Inspection tools ride on the nose of a wall-climbing robot; this piece joins them to its base plate.

Datum: robot's centre, on top of the plate, x ahead.
- Tool: 5 kg, up to 50 N in any direction. Its four M5 screws on a 60 mm square come from ahead, centred at height 50, on a face at x 241.
- Plate: ends at x 278. Three M6 at x 249, y 0, ±35.
- Two M3 at x 265, y ±28 pass through and hold a ring under the plate.
- Room: body wall up to x 230 behind, rim pieces from y ±55 outward, a housing at height 110 above.
- Rain, -20 to 50 °C.
- 60 a year.

Sixty a year and two faces at right angles point to extruded angle, sawn to length and drilled in a jig. 6063 is the usual alloy for such sections.

The upright leg is 90 mm high, which leaves 10 mm over the upper screws. The foot runs 40 mm forward and ends 2 mm inside the plate's edge. At 108 mm long, the piece fits between the rims with 1 mm on each side.

Thickness follows from the threads: 5 mm gives M5 one diameter of engagement. Strength would allow less, as 50 N at height 50 bends the heel with 2.5 N m, or 2,500 / 450 = 6 MPa.

The back of the upright stands 6 mm off the body, so a tool's screws may come through by a few millimetres.

CAD program (build123d, mm):

```python
"""Payload bracket. Four M5 on a 60 mm square take the tool. x = 0 is the back of the upright, 236 mm ahead of the robot's centre."""

from build123d import *

CLEAR = {2.5: 2.9, 3: 3.4, 4: 4.5, 5: 5.5, 6: 6.6, 8: 9}  # ISO 273 medium
CORNER_X = 171
RIM_R = 107
RIM_SCREW_R = 94
RIM_END_Y = 55
RIM_MID_SCREW = 28
ANCHOR_X, ANCHOR_PITCH = 249, 35  # three M6 hold the foot to the plate
FOOT_IN = 236
PAYLOAD_H, PAYLOAD_T, PAYLOAD_SQUARE, PAYLOAD_Z = 90, 5, 60, 50
SIDES = (1, -1)
CORNERS = ((1, 1), (1, -1), (-1, 1), (-1, -1))
UP = (0, 0, 1)


def four(x, y):
    return [(sx * x, sy * y) for sx, sy in CORNERS]


def at(point, z=UP, x=None):
    """A place whose z points along z, and x along x."""
    return Location(Plane(origin=point, z_dir=z, x_dir=x or ((0, 0, 1) if abs(z[0]) > 0.99 else (1, 0, 0))))


def section(*points):
    """Half of a round piece's section, as (radius, z), for revolving about z."""
    return Plane.XZ * Face(Wire.make_polygon([Vector(r, z) for r, z in points]))


def bore(places, d, depth, point=False):
    """Holes that run from each place down its z; point leaves the drill's cone."""
    with Locations(*places):
        add(Solid.revolve(section((0, 0), (d / 2, 0), (d / 2, -depth), (0, -depth - 0.3 * d * point)), 360, Axis.Z), mode=Mode.SUBTRACT)


RIM_MIDDLE_SCREW = (CORNER_X + RIM_SCREW_R, RIM_MID_SCREW)
ANCHOR_Y = (-ANCHOR_PITCH, 0, ANCHOR_PITCH)

reach = CORNER_X + RIM_R - FOOT_IN - 2
with BuildPart() as bracket:
    with BuildSketch(Plane.XZ):
        Rectangle(reach, PAYLOAD_T, align=Align.MIN)
        Rectangle(PAYLOAD_T, PAYLOAD_H, align=Align.MIN)
    extrude(amount=RIM_END_Y - 1, both=True)
    bore([(ANCHOR_X - FOOT_IN, y, PAYLOAD_T) for y in ANCHOR_Y], CLEAR[6], PAYLOAD_T)
    bore([(RIM_MIDDLE_SCREW[0] - FOOT_IN, s * RIM_MID_SCREW, PAYLOAD_T) for s in SIDES], CLEAR[3], PAYLOAD_T)
    bore([at((PAYLOAD_T, y, PAYLOAD_Z + z), (1, 0, 0)) for y, z in four(PAYLOAD_SQUARE / 2, PAYLOAD_SQUARE / 2)], 5, PAYLOAD_T)

result = bracket.part
```
